We need the front end wall of a sealed electronics box on an outdoor tracked carrier. Zero is the middle of the box's underside at the wall's outer face; left and right are as seen from outside. The box body has 326.2 between its sides, a 1.9 floor with a 1.9 inside bend radius, and 16 wide side rims, 362 over all, whose ends stand 2.7 past zero. The lid and its 6.5 wide gasket seat at height 185, and the lid ends 16 outside the wall.

Three devices mount here. The stop switch is 80 right at height 153: a 13 boss, with M5 screws 19 to each side. The charge gauge is central at 144: a 46 × 22 body whose catches grip 2.15 behind its flange. The charging socket is 80 left at 144: a 24 body, with M4 screws 21 to each side. The switch is struck by hand. Sixty a year.

The gauge settles the sheet: its catches need a panel just under 2.15 thick, and 1.9 mm DC01 leaves 0.25. Laser cutting makes the outline and every opening in one go, and one bend finishes the piece.

The wall stands on the floor between the sides, 326.2 wide, with its lower corners rounded to 1.9 to follow the body's bends. It can then be welded tight all round.

The top folds outward by 16 to carry the gasket and the lid's end. Beyond the bend the rim widens to 362, and these ears start 2.9 out from the face. They meet the side rims with a 0.2 gap, so the corners can be filled and ground flush for the gasket.

The openings follow the devices: 14 for the switch boss, 46.4 × 22.4 for the gauge and 24.4 for the socket, with 5.5 and 4.5 screw holes. More than 30 mm of sheet stays between the gauge and the nearest screw hole on either side.

The model, in CadQuery:

```python
"""Front wall."""

import cadquery as cq

SHEET = 1.9
BOX_W = 330
BOX_Z0 = 96
BOX_Z1 = 281
RIM = 16
BOX_H = BOX_Z1 - BOX_Z0
LID_W = BOX_W + 2 * RIM
RELIEF = 1
STOP_AT = (-80, 249)
STOP_SCREW = 19
GAUGE_AT, GAUGE_WINDOW = (0, 240), (46, 22)
SOCKET_AT, SOCKET_SCREW, SOCKET_D = (80, 240), 21, 24


def front_wall_holes():
    """Seen from outside, so that x is reversed."""
    sketch = (
        cq.Sketch()
        .push([(-GAUGE_AT[0], GAUGE_AT[1] - BOX_Z0)])
        .rect(GAUGE_WINDOW[0] + 0.4, GAUGE_WINDOW[1] + 0.4)
        .reset()
        .vertices()
        .fillet(1)
        .reset()
    )
    for (x, z), d, screw, clear in ((STOP_AT, 14, STOP_SCREW, 5.5), (SOCKET_AT, SOCKET_D + 0.4, SOCKET_SCREW, 4.5)):
        height = z - BOX_Z0
        sketch = sketch.push([(-x, height)]).circle(d / 2).reset()
        sketch = sketch.push([(-x - screw, height), (-x + screw, height)]).circle(clear / 2).reset()
    return sketch


holes = front_wall_holes()

half, under = BOX_W / 2 - SHEET, BOX_H - SHEET
piece = (
    cq.Workplane("YZ")
    .moveTo(-RIM, under)
    .lineTo(-SHEET, under)
    .tangentArcPoint((0, under - SHEET), relative=False)
    .lineTo(0, SHEET)
    .lineTo(SHEET, SHEET)
    .lineTo(SHEET, under - SHEET)
    .tangentArcPoint((-SHEET, BOX_H), relative=False)
    .lineTo(-RIM, BOX_H)
    .close()
    .extrude(half, both=True)
    .edges("|Y and <Z")
    .fillet(SHEET)
)
lip = cq.Workplane("XY", origin=(-LID_W / 2, -RIM, under)).box(
    LID_W, RIM - SHEET - RELIEF, SHEET, centered=False
)
piece = piece.union(lip)
piece = piece.cut(cq.Workplane("XZ").placeSketch(holes).extrude(SHEET, both=True))

result = piece
```
